This part closes the drive end of a stepper motor, holds its front bearing and bolts it to a machine. Stations run rearwards from the mounting face; angles run anticlockwise from the right, seen from the rear.
- Machine: 110 square; recess 85 H8, 4 deep; M8 bolts, heads behind, on 128 to 132 circles at the corners
- Bearing 47 x 14 at stations 7 to 21; ahead of it a DIN 472 circlip, then a 47 x 7 seal; rearward play under 0.1
- Stator: face at 21, 109 across, bore 68 H6; the ring that centres it has a position tolerance of 0.02 to the bearing seat; rotor iron from 24, air gap 0.1
- Shaft collar behind, 28 across
- End turns: radius 35.6 to 50.3 (twelve flats, one at 0°), forward to 12; from there only wire, within radius 48.5, forward to 10.5
- Four M6 screws, 4.2 kN each, on a 112 circle from 30°; sunk heads 10 x 6 on 1.6 washers
- 265 N across the bearing, 170 N forwards
- 6,000 a year

Centring to the stator rules this part. I die cast it in A380 and turn the mounting face, the pilot and one 47.01 mm bore for seal and bearing in one chucking. A 67.98 mm ring, turned from the pilot, enters the stator by 2 mm and stops 1 mm short of the rotor. Made to js6, it has at most 0.049 mm of play in the bore. Half of that and half of the 0.02 mm position tolerance can put the stator 0.034 mm off the bearing seat, about a third of the air gap.

The circlip groove takes the forward thrust. A 41 mm shoulder, 0.05 mm behind the bearing, stops it the other way and clears the shaft collar. The 0.05 mm holds only for full-size parts: the bearing may be 0.12 mm narrower and the circlip 0.06 mm thinner, so without shims the play can reach 0.23 mm and miss the 0.1 mm allowed. I have it gauged with the circlip in, before the shaft goes in: as long as it is 0.1 mm or more, a 37 x 47 shim of 0.1 mm is added between shoulder and bearing. Two of them bring 0.23 mm down to 0.03 mm.

The flange is 9 mm thick, with slots along the diagonals for both bolt circles. Notches with 11 mm roots leave 10 mm from an outer bolt's centre to the wall. Screw heads sink 8 mm, which puts them 0.4 mm below the face.

Six pockets in the pilot, parted by 4 mm ribs, keep the casting even, with a 2.7 mm web between them and the room for the end turns.

The part in build123d (millimetres):

```python
"""Front shield."""

import math
from build123d import *

FLANGE_T = 9
CORE_Z = 21
FLANGE = 110
FLANGE_R = 7
PILOT_D = 84.98
PILOT_H = 3.5
MOUNT_CIRCLES = (128, 132)
MOUNT_W = 10
MOUNT_DRAFT = 3
POCKET_RADII = (27, 39)
POCKET_DEPTH = 6.8
POCKET_R = 2
RIB_W = 4
RIB_ANGLES = range(30, 360, 60)
CORE_W = 109
LOBE_W = 72
LOBE_R = 2.5
NOTCH_R = 11
TIE_CIRCLE = 112
TIE_ANGLE = 30
TIE_HOLE = 6.6
TIE_SINK_D = 11
TIE_SINK = 8
TIE_BOSS_D = 14
STOCK = 0.5  # machining stock
CORE_STOCK = 0.3  # at the mouth of a cored hole
DRAFT_OUT = 1.5
DRAFT_IN = 2.5
DRAFT_SHORT = 3.5
BORE_DRAFT = 2
CAST_R = 1
WEB = 2.7
ROOM_FLAT = 51  # room for the end turns
ROOM_CORNERS = [(ROOM_FLAT, 22.8, 2), (45.7, 22.8, 3), (37.4, 37.4, 5), (33, 43, 5), (33, ROOM_FLAT, 2.5)]  # one quarter, round its tie boss
REGISTER_D = 67.98  # enters the stator bore
REGISTER_L = 2
REGISTER_RUNOUT = 0.5
LEAD_IN = 0.5
EDGE_BREAK = 0.3
FRONT_FLOOR = POCKET_DEPTH - PILOT_H + WEB
FRONT_HUB = ((26.5, 31.2), 3, 1.8)  # pockets between bearing hub and register ring: radii, rib, corner
BORE_D = 68
FRONT_BEARING = (20, 47, 14, 28.6)  # bore, outside, width, inner ring
SEAT_PLAY = 0.01
FRONT_BEARING_Z = CORE_Z - FRONT_BEARING[2]
SHOULDER_D = 41  # behind the front bearing
END_PLAY = 0.05  # of that bearing between circlip and shoulder, at full size; shims take up what narrower parts add
SHOULDER_Z = CORE_Z + END_PLAY
CIRCLIP_T = 1.75  # DIN 472 47 x 1.75
CIRCLIP_GROOVE = (49.5, 1.85)
CIRCLIP_Z = FRONT_BEARING_Z - CIRCLIP_T
ON_FLOOR = (Align.CENTER, Align.CENTER, Align.MIN)
OVER = Rot(180, 0, 0)


def slope(degrees):
    return math.tan(math.radians(degrees))


def turned(x, y, degrees):
    c, s = math.cos(math.radians(degrees)), math.sin(math.radians(degrees))
    return x * c - y * s, x * s + y * c


def rounded_outline(corners):
    """A face from corners (x, y) or (x, y, radius)."""
    with BuildSketch(mode=Mode.PRIVATE) as outline:
        with BuildLine():
            Polyline(*[c[:2] for c in corners], close=True)
        make_face()
        for radius in sorted({c[2] for c in corners if len(c) > 2}):
            spots = [Vector(c[:2]) for c in corners if c[2:] == (radius,)]
            fillet([v for v in outline.vertices() if any((Vector(v) - p).length < 1e-4 for p in spots)], radius)
    face = outline.face()
    return face if face.normal_at().Z > 0 else -face


def revolved(points):
    """A solid of revolution about Z from corners (radius, z) or (radius, z, rounding)."""
    with BuildPart(mode=Mode.PRIVATE) as solid:
        with BuildSketch(Plane.XZ):
            add(rounded_outline(points))
        revolve(axis=Axis.Z)
    return solid.part


def drafted(sketch, z0, z1, draft, end_radius=0):
    """Each face of the sketch drawn from z0 to z1, narrowing by the draft, with its far edge rounded."""
    solids = []
    for face in sketch.faces():
        face = Pos(0, 0, z0) * (face if face.normal_at().Z * (z1 - z0) > 0 else -face)
        solid = Solid.extrude_taper(face, (0, 0, z1 - z0), draft)
        if end_radius:
            solid = solid.fillet(end_radius, solid.faces().sort_by(Axis.Z)[-1 if z1 > z0 else 0].edges())
        solids.append(solid)
    return solids


def body_corners(width):
    """The square with four notched corners."""
    flat, lobe = width / 2, (LOBE_W + width - CORE_W) / 2
    return [(*turned(x, y, a), r) for a in range(0, 360, 90) for x, y, r in ((flat, lobe, LOBE_R), (lobe, lobe, NOTCH_R), (lobe, flat, LOBE_R))]


def sectors(radii, rib, corner):
    """Six pockets between two circles, parted by ribs."""
    with BuildSketch(mode=Mode.PRIVATE) as pockets:
        Circle(radii[1])
        Circle(radii[0], mode=Mode.SUBTRACT)
        for angle in RIB_ANGLES[:3]:
            Rectangle(3 * radii[1], rib, rotation=angle, mode=Mode.SUBTRACT)
        fillet([v for v in pockets.vertices() if abs(v.Y) > 1e-4], corner)
    return pockets.sketch


def discs(spots, diameter):
    with BuildSketch(mode=Mode.PRIVATE) as circles:
        with Locations(*spots):
            Circle(diameter / 2)
    return circles.sketch


TIES = [turned(TIE_CIRCLE / 2, 0, TIE_ANGLE + a) for a in range(0, 360, 90)]
RING_R = BORE_D / 2 + 0.4  # the register ring as cast, at its tip


def register_cut(face_z, way):
    """What the lathe takes off a shield on the stator's side; way points into the stator."""
    r, tip = REGISTER_D / 2, face_z + way * REGISTER_L
    root, far = face_z - way * REGISTER_RUNOUT, tip + way * 2
    return revolved([(0, far), (0, tip), (r - LEAD_IN, tip), (r, tip - way * LEAD_IN), (r, root), (r + 2, root), (r + 2, face_z), (FLANGE, face_z), (FLANGE, far)])


def room_outline():
    return rounded_outline([(*turned(x, y, a), r) for a in range(0, 360, 90) for x, y, r in ROOM_CORNERS])


def hub_and_room(mouth, floor, tip):
    """The hub of a shield, and the room round it for the end turns."""
    hub, = drafted(discs([(0, 0)], 2 * RING_R), tip, floor + math.copysign(STOCK, floor - mouth), -DRAFT_OUT)
    room = (drafted(room_outline(), mouth, floor, DRAFT_IN)[0] - hub).solid()
    return hub, room.fillet(CAST_R, room.faces().sort_by(Axis.Z)[-1 if floor > mouth else 0].edges())


def make_front_casting():
    face, tip, top = -STOCK, -PILOT_H - STOCK, CORE_Z + REGISTER_L + STOCK
    step, bore, neck = SHOULDER_Z - STOCK, FRONT_BEARING[1] / 2 - CORE_STOCK, SHOULDER_D / 2 - CORE_STOCK
    hub, room = hub_and_room(CORE_Z + STOCK, FRONT_FLOOR, top)
    with BuildPart() as casting:
        with BuildSketch(mode=Mode.PRIVATE) as flange:
            RectangleRounded(FLANGE, FLANGE, FLANGE_R)
        add(drafted(flange.sketch, face, FLANGE_T, DRAFT_OUT))
        add(drafted(rounded_outline(body_corners(FLANGE)), face, CORE_Z + STOCK, DRAFT_OUT))
        pilot = PILOT_D / 2 + STOCK
        add(revolved([(0, tip), (pilot - PILOT_H * slope(DRAFT_IN), tip), (pilot, face, CAST_R), (pilot + 2, face), (pilot + 2, 0), (0, 0)]))
        # room for the end turns, with the hub and the bosses under the screw heads
        add(hub)
        add(room, mode=Mode.SUBTRACT)
        add(drafted(sectors(*FRONT_HUB), top, FRONT_FLOOR + CAST_R, DRAFT_IN, 0.8 * CAST_R), mode=Mode.SUBTRACT)
        with BuildPart(mode=Mode.PRIVATE) as bosses:
            add(drafted(discs(TIES, TIE_BOSS_D), FRONT_FLOOR - STOCK, TIE_SINK + WEB, DRAFT_SHORT))
            Box(2 * ROOM_FLAT + 2, 2 * ROOM_FLAT + 2, CORE_Z, align=ON_FLOOR, mode=Mode.INTERSECT)
        add(bosses.part)
        # pockets of the pilot, and the cored bore
        add(drafted(sectors(POCKET_RADII, RIB_W, POCKET_R), tip, POCKET_DEPTH - PILOT_H, DRAFT_SHORT, CAST_R), mode=Mode.SUBTRACT)
        add(revolved([(0, tip), (bore, tip), (bore - (step - tip) * slope(BORE_DRAFT), step, CAST_R / 2), (neck, step), (neck - (top - step) * slope(2 * DRAFT_SHORT), top), (0, top)]), mode=Mode.SUBTRACT)
        # mounting slots, and cored holes for the tie screws
        with BuildSketch(mode=Mode.PRIVATE) as slots:
            with PolarLocations(sum(MOUNT_CIRCLES) / 4, 4, 45):
                SlotCenterToCenter((MOUNT_CIRCLES[1] - MOUNT_CIRCLES[0]) / 2, MOUNT_W + 2 * STOCK * slope(MOUNT_DRAFT))
        add(drafted(slots.sketch, face, FLANGE_T, MOUNT_DRAFT), mode=Mode.SUBTRACT)
        add(drafted(discs(TIES, TIE_SINK_D - 2 * CORE_STOCK), face, TIE_SINK - STOCK, DRAFT_SHORT), mode=Mode.SUBTRACT)
        add(drafted(discs(TIES, TIE_HOLE - 2 * CORE_STOCK), CORE_Z + STOCK, TIE_SINK - STOCK, DRAFT_IN), mode=Mode.SUBTRACT)
    return casting.part


pilot, seat, top = PILOT_D / 2, (FRONT_BEARING[1] + SEAT_PLAY) / 2, CORE_Z + REGISTER_L
groove_r, groove_end = CIRCLIP_GROOVE[0] / 2, CIRCLIP_Z + CIRCLIP_GROOVE[1]
with BuildPart() as shield:
    add(make_front_casting())
    add(register_cut(CORE_Z, 1), mode=Mode.SUBTRACT)
    # flange face and pilot
    add(revolved([(0, -PILOT_H), (pilot - LEAD_IN, -PILOT_H), (pilot, LEAD_IN - PILOT_H), (pilot, 0), (FLANGE, 0), (FLANGE, -2 * PILOT_H), (0, -2 * PILOT_H)]), mode=Mode.SUBTRACT)
    # one bore for seal and bearing, with the circlip groove between them and a shoulder behind
    add(revolved([(0, -PILOT_H), (seat + EDGE_BREAK, -PILOT_H), (seat, EDGE_BREAK - PILOT_H), (seat, CIRCLIP_Z), (groove_r, CIRCLIP_Z), (groove_r, groove_end),
                  (seat, groove_end), (seat, SHOULDER_Z), (SHOULDER_D / 2, SHOULDER_Z), (SHOULDER_D / 2, top), (0, top)]), mode=Mode.SUBTRACT)
    with Locations(*[Pos(*p) * OVER for p in TIES]):
        CounterBoreHole(TIE_HOLE / 2, TIE_SINK_D / 2, TIE_SINK)

result = shield.part
```
